Round the coil of a valve solenoid, the housing returns the flux of a 14.8 mm armature and holds the pressure tube against 4.5 kN of oil thrust, in splashing oil and water. Measured from the valve body's end, it takes a 22.9 mm pole flange up to 1.5 mm and the tube's equal flange up to 4.5 mm, the 18.9 mm tube, a 30.7 mm coil from 7 to 47.8 mm, a 31.95 mm flux ring from 48 to 51 mm, then a 35 mm square cap, with four M4 screws on a 28 mm square. One side carries a 29 × 30 mm terminal base centred at 15.5 mm, with M3 screws at 5 and 26 mm, 8.75 mm to opposite sides of centre, an M3 earth screw at 15.5 mm in line with the first, and a 5 mm lead grommet at 9.5 mm; 20,000 a year.

Square bar suits this part: its corners take the screws and its flat side takes the terminal base. A 35 mm bar of 11SMnPb30 is sawn to 51 mm, drilled, bored from both ends and blackened, except at the earth point, which must conduct.

The 31 mm coil room leaves only 2 mm of wall at the flats, but the corners carry flux too. The section is 35² − π/4 × 31² − 4 × π/4 × 4.5² = 407 mm², against 160 mm² in the slotted armature.

The tube's flange bears on a shoulder in the 7 mm front wall. Behind the 4.5 mm deep seat 2.5 mm remains, so the thrust shears it at 4,500 / (π × 23 × 2.5) = 25 MPa.

At 8.75 mm off the middle, the M3 threads over the coil room have 4.7 mm of steel instead of 2 mm. Their drillings break through into that room, so they have to be sealed.

The model, in CadQuery:

```python
"""Housing."""

import cadquery as cq

EDGE = 0.3  # chamfer on turned ends
POINT = 0.182  # length of a 140 degree drill point, in diameters
SCREW_PITCH = 28
SCREW_HOLE = 4.5
HOUSING_W, HOUSING_L, HOUSING_R = 35, 51, 0.5
HOUSING_BORE, HOUSING_WALL, FLANGE_SEAT_D = 31, 7, 23  # its front wall is screwed flat on the body
YOKE_SEAT_D = 32
YOKE_T = 3
YOKE_AT = HOUSING_L - YOKE_T
TUBE_AT = 1.5
TUBE_FLANGE_T = 3
FLANGE_SEAT_DEEP = TUBE_AT + TUBE_FLANGE_T
TUBE_HOLE = 19
BASE_AT = 15.5
BASE_SCREW_X = 10.5
BASE_SCREW_Y = 8.75
BASE_SCREWS = [(way * BASE_SCREW_X, way * BASE_SCREW_Y) for way in (-1, 1)]
BASE_SCREW_D = 3
BASE_SEAT = cq.Plane((HOUSING_W / 2, 0, BASE_AT), (0, 0, 1), (1, 0, 0))
BASE_TAP_DRILL, BASE_DRILL_DEEP, BASE_TAP_DEEP = 2.5, 6.5, 5.5
EARTH_SCREW = (0, -BASE_SCREW_Y)
LEAD_HOLE = 5
LEAD_X = -6
GROMMET_L = (HOUSING_W - HOUSING_BORE) / 2
FLANGE_SEAT = [(FLANGE_SEAT_D / 2, 0), (FLANGE_SEAT_D / 2, FLANGE_SEAT_DEEP),
               (TUBE_HOLE / 2 + EDGE, FLANGE_SEAT_DEEP), (TUBE_HOLE / 2, FLANGE_SEAT_DEEP + EDGE)]
COIL_ROOM = [(YOKE_SEAT_D / 2, HOUSING_L), (YOKE_SEAT_D / 2, YOKE_AT), (HOUSING_BORE / 2, YOKE_AT), (HOUSING_BORE / 2, HOUSING_WALL)]


def turned(*points):
    return cq.Workplane("XZ").polyline(points).close().revolve(360, (0, 0), (0, 1))


def drilled(d, depth):
    """A blind hole down from z = 0, ending in the drill's point."""
    return turned((0, 0), (d / 2, 0), (d / 2, -depth), (0, -depth - POINT * d))


housing = (
    cq.Workplane("XY")
    .rect(HOUSING_W, HOUSING_W)
    .extrude(HOUSING_L)
    .edges("|Z")
    .fillet(HOUSING_R)
    .faces("<Z")
    .workplane(origin=(0, 0, 0))
    .hole(TUBE_HOLE)
    .rarray(SCREW_PITCH, SCREW_PITCH, 2, 2)
    .hole(SCREW_HOLE)
    .cut(turned((0, 0), *FLANGE_SEAT))
    .cut(turned((0, HOUSING_L), *COIL_ROOM, (0, HOUSING_WALL)))
)

base_screws = cq.Workplane(BASE_SEAT).pushPoints([*BASE_SCREWS, EARTH_SCREW])
tap_drills = base_screws.eachpoint(drilled(BASE_TAP_DRILL, BASE_DRILL_DEEP).val(), True)
housing = (
    housing.cut(tap_drills)
    .copyWorkplane(cq.Workplane(BASE_SEAT))
    .pushPoints([*BASE_SCREWS, EARTH_SCREW])
    .hole(BASE_SCREW_D, BASE_TAP_DEEP)
    .pushPoints([(LEAD_X, 0)])
    .hole(LEAD_HOLE, 2 * GROMMET_L)
)

result = housing
```
